Three stems carry 2887 A each through the 10 mm mild-steel cover of a transformer, and steel close round them would heat up. Design the piece of cover that surrounds them. The opening will suit it.

Measured along the row from the first stem, the phases stand at 0, 250 and 500 mm, and the neutral at 700 mm. The phase bushings need 90 mm holes and the neutral 56 mm. A ring is welded on top round each hole, 152 mm across for a phase and 114 mm for the neutral. Porcelain also bears from below, so both faces must be level with the cover's.

Other fittings leave room from −133 to 785 mm along the row, 155 mm in front and 220 mm behind. The joint must hold hot oil at 30 kPa, and each phase terminal may be pulled with 1000 N, 316 mm above the cover. Outdoors, 200 a year.

What matters here is a material that doesn't draw the stems' magnetic field. Stainless 304 is non-magnetic, and can be welded oil-tight into the mild-steel cover. The part is a flat blank, laser-cut and painted with the cover.

At the edge of a phase hole the field of one stem is 2887 / (2π × 0.045) = 10 kA/m. The cover's mild steel begins 90 mm from a phase stem, where this has halved. One plate round all four stems also leaves no bridge of mild steel between them, as separate discs would.

The plate is 860 × 180 mm. That leaves at least 13 mm outside the welded rings, so their welds stay clear of the seam round the insert. Its corners have a radius of 20 mm, which lets the seam run round without a stop.

The thickness of 10 mm equals the cover's, so the bushings find level faces above and below.

CAD program (CadQuery, mm):

```python
"""Cover insert. The origin is the middle of its underside, 340 mm along the row from the first stem.
LV_XS, NEUTRAL_X and INSERT_X count from the middle phase."""

import cadquery as cq

COVER_T = 10
INSERT_L, INSERT_W, INSERT_X, INSERT_R = 860, 180, 90, 20  # non-magnetic plate round the LV stems
LV_PITCH = 250
NEUTRAL_X = 450
PHASE_HOLE = 90
NEUTRAL_HOLE = 56
LV_XS = [-LV_PITCH, 0, LV_PITCH]

result = (
    cq.Workplane("XY")
    .rect(INSERT_L, INSERT_W)
    .extrude(COVER_T)
    .edges("|Z")
    .fillet(INSERT_R)
    .faces(">Z")
    .workplane(origin=(0, 0, COVER_T))
    .pushPoints([(x - INSERT_X, 0) for x in LV_XS])
    .hole(PHASE_HOLE)
    .faces(">Z")
    .workplane(origin=(0, 0, COVER_T))
    .pushPoints([(NEUTRAL_X - INSERT_X, 0)])
    .hole(NEUTRAL_HOLE)
)
```
